This housing holds a robot's elbow drive and joins it to the upper-arm tube. The joint's axis is z, with z = 0 at the turning seam; the tube lies along x at z = 79.5.

- **Drive:** a 94 mm bearing ring seats at z = 13. The 96 mm gear case stands on z = 20, with a 69 mm pilot. Sixteen M4 screws on an 86 mm circle clamp both.
- **Tube:** its 100 mm flange seats at x = 77, with eight M4 screws leaning out 10°, whose heads bear at x = 85 on an 88 mm circle, and a 4 mm dowel at radius 44, toward the seam. A ring closes the socket at x = 90. Wires pass.
- **Cap:** 106 mm across, on a plane sloping 15.3°, highest over the tube, at z = 138.5 on the axis. Four hooks at 45° to x catch 15 mm below it, at radius 51. A 2 mm foam gasket under the cap is squeezed to 1.35 mm.

Peak torque 200 N m, and 317 N m at the brake's hardest stop; coolant splash; barrel under 120 mm across; 300 a year.

A barrel with a branch, hollow throughout, at 300 a year suits a cored sand casting in A356, machined only at its seats.

The barrel is 106 mm outside, to match the cap. It is bored to 100 mm from the cap's side, which leaves a 3 mm wall and 2 mm round the drive. At the seam end a 7 mm shelf fills the space between bearing and gear case, so one ring of screws clamps both through it.

The branch ends in a socket 13 mm deep, which hides the tube's flange and screw heads. Behind it a 10 mm thick ring takes the leaning threads, and a 71 mm opening lets the wires through. The brake's 317 N m pulls the worst screw with 4 × 317 / (8 × 0.088) = 1.8 kN, easy for an M4.

Four arc-shaped pockets, 1.3 mm deep, catch the cap's hooks. The rims at seam and branch are broken 0.4 mm for the hand.

CAD program (CadQuery, mm):

```python
"""Elbow housing."""

import math
import cadquery as cq

BRANCH_Z = 79.5  # from a housing's seam to the axis of its branch
LEAD_IN = 0.5
EDGE_BREAK = 0.4  # on the castings' cut edges that a hand meets
CAST_FILLET = 3
CAST_STOCK = 1.5
DOWEL_D = 4
DOWEL_DEEP = 5

# A T-shaped housing with its cap: z along the barrel from the seam, x along the branch
D = 106
LENGTH = 159
WALL = 4
BRANCH_D = 106
BRANCH_L = 90
CAP_LOW = 6  # the cap's height over the branch
CAP_HIGH = 35  # and on the far side
BRANCH_WALL = 4.1
RIM = 3  # wall at a cap's mouth, a bored barrel and a tube's socket
GASKET_GAP = 1.35
HOOK_L = 15
HOOK_ANGLES = (45, 135, 225, 315)
CATCH_DEEP, CATCH_H, CATCH_CUTTER, CATCH_ARC = 1.3, 5, 40, 22

# The tube's end on the branch
TUBE_D = 79
FLANGE_D = 100
TUBE_PCD = 88
TUBE_SCREWS = 8
TUBE_WALL = 4
TUBE_SCREW = 4
FLANGE_T = 8
SOCKET_DEEP = 13
SOCKET_RING = 10
SCREW_LEAN = 10  # a flange's screws lean away from the tube, so that a straight driver and its handle clear it

# The drive in the barrel; z counts from the seam
BEARING_D = 94
BEARING_PCD = 86
BEARING_SCREWS = 16
BEARING_CLEAR = 4.5
SEAT_Z = 13
SHELF_T = 7
SHELF_BORE = 69
CASE_D = 96
SPOT_D = max(CASE_D, BEARING_D) + 1
SHELF_Z = SEAT_Z + SHELF_T

RIM_SLOPE = math.atan2(CAP_HIGH - CAP_LOW, D)
RIM_Z = LENGTH - (CAP_LOW + CAP_HIGH) / 2


def polar(r, angle):
    return r * math.cos(math.radians(angle)), r * math.sin(math.radians(angle))


def on_branch(x):
    """A workplane on the branch's axis, its z pointing out of the branch."""
    return cq.Workplane(cq.Plane(origin=(x, 0, BRANCH_Z), xDir=(0, 0, -1), normal=(1, 0, 0)))


def catch_z(angle):
    """The ledge on which the cap's hook at this angle catches."""
    return round(RIM_Z + polar(D / 2 - RIM, angle)[0] * math.tan(RIM_SLOPE) - HOOK_L)


def catch(angle):
    """The pocket for one of the cap's hooks."""
    half, cutter = CATCH_ARC / 2, CATCH_CUTTER / 2
    r = D / 2 - RIM + CATCH_DEEP - cutter
    x, y = polar(r, half)
    dx, dy = polar(cutter, half + 90)
    return (
        cq.Workplane("XY", origin=(0, 0, catch_z(angle)))
        .transformed(rotate=(0, 0, angle))
        .moveTo(*polar(r + cutter, -half))
        .threePointArc((r + cutter, 0), polar(r + cutter, half))
        .threePointArc((x + dx, y + dy), polar(r - cutter, half))
        .threePointArc((r - cutter, 0), polar(r - cutter, -half))
        .threePointArc((x + dx, -y - dy), polar(r + cutter, -half))
        .close()
        .extrude(-CATCH_H)
    )


# barrel and branch as one solid, up to the cap's gasket
barrel = cq.Workplane("XY").circle(D / 2).extrude(LENGTH).faces("<Z").edges().chamfer(EDGE_BREAK)
branch = on_branch(0).circle(BRANCH_D / 2).extrude(BRANCH_L).faces(">X").edges().chamfer(EDGE_BREAK)
# the slanted underside of the cap
rim_plane = cq.Plane(
    origin=(0, 0, RIM_Z),
    xDir=(math.cos(RIM_SLOPE), 0, math.sin(RIM_SLOPE)),
    normal=(-math.sin(RIM_SLOPE), 0, math.cos(RIM_SLOPE)),
)
above = cq.Workplane(rim_plane).workplane(offset=-GASKET_GAP).rect(4 * D, 4 * D).extrude(D)
housing = barrel.union(branch).cut(above)

# the cored hollow, with the bored mouth for the cap
r, floor, mouth = D / 2 - WALL, SHELF_Z + CAST_STOCK, D / 2 - RIM
bend = CAST_FILLET * math.sqrt(0.5)
room = (
    cq.Workplane("XZ")
    .moveTo(0, floor)
    .lineTo(r - CAST_FILLET, floor)
    .threePointArc((r - CAST_FILLET + bend, floor + CAST_FILLET - bend), (r, floor + CAST_FILLET))
    .lineTo(mouth, floor + CAST_FILLET)
    .lineTo(mouth, LENGTH + 1)
    .lineTo(0, LENGTH + 1)
    .close()
    .revolve(360, (0, 0, 0), (0, 1, 0))
)
branch_room = (
    on_branch(0)
    .circle(BRANCH_D / 2 - BRANCH_WALL)
    .extrude(BRANCH_L - SOCKET_DEEP - SOCKET_RING)
    .faces(">X")
    .edges()
    .fillet(CAST_FILLET)
)
tube_room = on_branch(0).circle(TUBE_D / 2 - TUBE_WALL).extrude(BRANCH_L + 1)
housing = housing.cut(room).cut(branch_room).cut(tube_room)

# catches for the cap
for angle in HOOK_ANGLES:
    housing = housing.cut(catch(angle))

# seat, bore and back face at the seam end of the barrel
seat, top = BEARING_D / 2, SHELF_Z + CAST_STOCK + CAST_FILLET
shelf = (
    cq.Workplane("XZ")
    .polyline([
        (0, 0), (seat + LEAD_IN, 0), (seat, LEAD_IN), (seat, SEAT_Z), (SHELF_BORE / 2, SEAT_Z),
        (SHELF_BORE / 2, SHELF_Z), (SPOT_D / 2, SHELF_Z), (SPOT_D / 2, top), (0, top),
    ])
    .close()
    .revolve(360, (0, 0, 0), (0, 1, 0))
)
bearing_holes = (
    cq.Workplane("XY", origin=(0, 0, SEAT_Z))
    .polarArray(BEARING_PCD / 2, 180 / BEARING_SCREWS, 360, BEARING_SCREWS)
    .circle(BEARING_CLEAR / 2)
    .extrude(SHELF_T)
)
housing = housing.cut(shelf).cut(bearing_holes)

# seat, tapped holes and dowel hole for the tube's flange
socket_x = BRANCH_L - SOCKET_DEEP
housing = housing.cut(on_branch(socket_x).circle(FLANGE_D / 2).extrude(SOCKET_DEEP + 1))
housing = housing.faces(">X").edges(cq.selectors.RadiusNthSelector(0)).chamfer(LEAD_IN)

lean = math.radians(SCREW_LEAN)
screw = cq.Solid.makeCylinder(
    TUBE_SCREW / 2,
    FLANGE_T + SOCKET_RING + 1,
    cq.Vector(0, 0, FLANGE_T),
    cq.Vector(-math.sin(lean), 0, -math.cos(lean)),
)
tube_holes = (
    on_branch(socket_x)
    .polarArray(TUBE_PCD / 2, 180 / TUBE_SCREWS, 360, TUBE_SCREWS)
    .eachpoint(screw, useLocalCoordinates=True)
)
housing = housing.cut(tube_holes)

# a reamed hole, with the drilled end under it
pilot_r, pilot_deep = DOWEL_D / 2 - 0.1, DOWEL_DEEP + 1
point = pilot_r / math.tan(math.radians(59))
dowel_hole = (
    cq.Workplane("XZ", origin=(socket_x, 0, BRANCH_Z - TUBE_PCD / 2))
    .polyline([
        (0, 0), (0, DOWEL_D / 2), (-DOWEL_DEEP, DOWEL_D / 2), (-DOWEL_DEEP, pilot_r),
        (-pilot_deep, pilot_r), (-pilot_deep - point, 0),
    ])
    .close()
    .revolve(360, (0, 0, 0), (1, 0, 0))
)

result = housing.cut(dowel_hole)
```
